Job: the panel that a seated patient leans on, at the front of a rehabilitation robot's backrest. Positions are from the backrest's centre line and the underside of its base.

- It covers the rear plate's outline: 440 mm wide, from 6 to 420 mm high, top corners of 30 mm radius.
- Two corner blocks hold it by M4 threads at x ±214, z 34 and 90.
- Six spacers hold it by M4 threads at (−198, 394), (−89, 402), (−198, 290), (−89, 282), (203, 402) and (203, 260).
- Round drive caps stand 8 mm behind its rear face.
- Load: 300 N backward at z 300.
- Nothing may stand out toward the patient's back, and the panel shouldn't feel cold.
- 50 a year, with no money for tools.

A flat sheet does this job, and at 50 a year it should need no tool of its own. I rout it from 4 mm phenolic laminate, which is warmer to the touch than metal and needs no coating.

- All ten fixing holes are countersunk for M4, so the heads lie flush under the patient's back.
- The outline follows the rear plate, with the same 30 mm corners.
- A row of nine 4.5 mm holes runs along the top, with ten more in the middle.
- Strength: the widest span between spacers is about 292 mm. If a 200 mm wide strip, less two holes, takes the whole 300 N, it sees 300 × 292 / 4 / 509 = 43 MPa, which the laminate bears.
- Stiffness is the weak point. With a modulus of 10 GPa the same strip would bend by 300 × 292³ / (48 × 10,000 × 1,067) = 15 mm, and the drive caps stand 8 mm behind. The whole sheet is stiffer and a real back spreads the load, so this has to be tested.

The model, in OpenSCAD:

```openscad
// Front plate, drawn lying flat: y is the height above the underside of the base, and the face at z = 4 is the patient's side.

$fn = 96;
eps = 0.01;

WIDTH = 440;
HEIGHT = 420;
BASE_T = 6;
FRONT_T = 4;
PLATE_R = 30;
BLOCK_T = 12;
BLOCK_X = (WIDTH - BLOCK_T) / 2;
BLOCK_PLATE_Z = [34, 90];
ROW_D = 4.5;
ROW_HOLES = [for (x = [-80:20:80]) [x, 410]];
GRID_X = [-60:30:60];
GRID_Z = [212, 265];
SPACER_INSET = 12;
AXIS = [-160, 342];  // abduction axis, square to the panel; four of the spacers stand round it
EARS = [[-45, 62], [80, 68], [-45, -62], [80, -68]];
SPACERS = concat(
    [for (ear = EARS) AXIS + ear * (1 - SPACER_INSET / norm(ear))],
    [[203, 402], [203, 260]]
);
SCREW_CLEAR = 4.5;  // M4, ISO 273 medium
SCREW_SINK = 9.1;

BLOCK_SCREWS = [for (side = [-1, 1], z = BLOCK_PLATE_Z) [side * BLOCK_X, z]];
GRID_HOLES = [for (x = GRID_X, z = GRID_Z) [x, z]];

module drilled(spots, d) {
    for (at = spots)
        translate([at[0], at[1], -eps])
            cylinder(d = d, h = FRONT_T + 2 * eps);
}

// Clearance holes, countersunk for ISO 10642.
module sunk(spots) {
    r = SCREW_CLEAR / 2;
    sink_r = SCREW_SINK / 2;
    for (at = spots)
        translate([at[0], at[1], 0])
            rotate_extrude()
                polygon([
                    [0, -eps],
                    [r, -eps],
                    [r, FRONT_T - (sink_r - r)],
                    [sink_r, FRONT_T],
                    [sink_r, FRONT_T + eps],
                    [0, FRONT_T + eps]
                ]);
}

module upright_outline() {
    hull() {
        translate([-WIDTH / 2, BASE_T])
            square([WIDTH, HEIGHT - BASE_T - PLATE_R]);
        for (side = [-1, 1])
            translate([side * (WIDTH / 2 - PLATE_R), HEIGHT - PLATE_R])
                circle(r = PLATE_R);
    }
}

difference() {
    linear_extrude(FRONT_T)
        upright_outline();
    sunk(concat(BLOCK_SCREWS, SPACERS));
    drilled(concat(ROW_HOLES, GRID_HOLES), ROW_D);
}
```
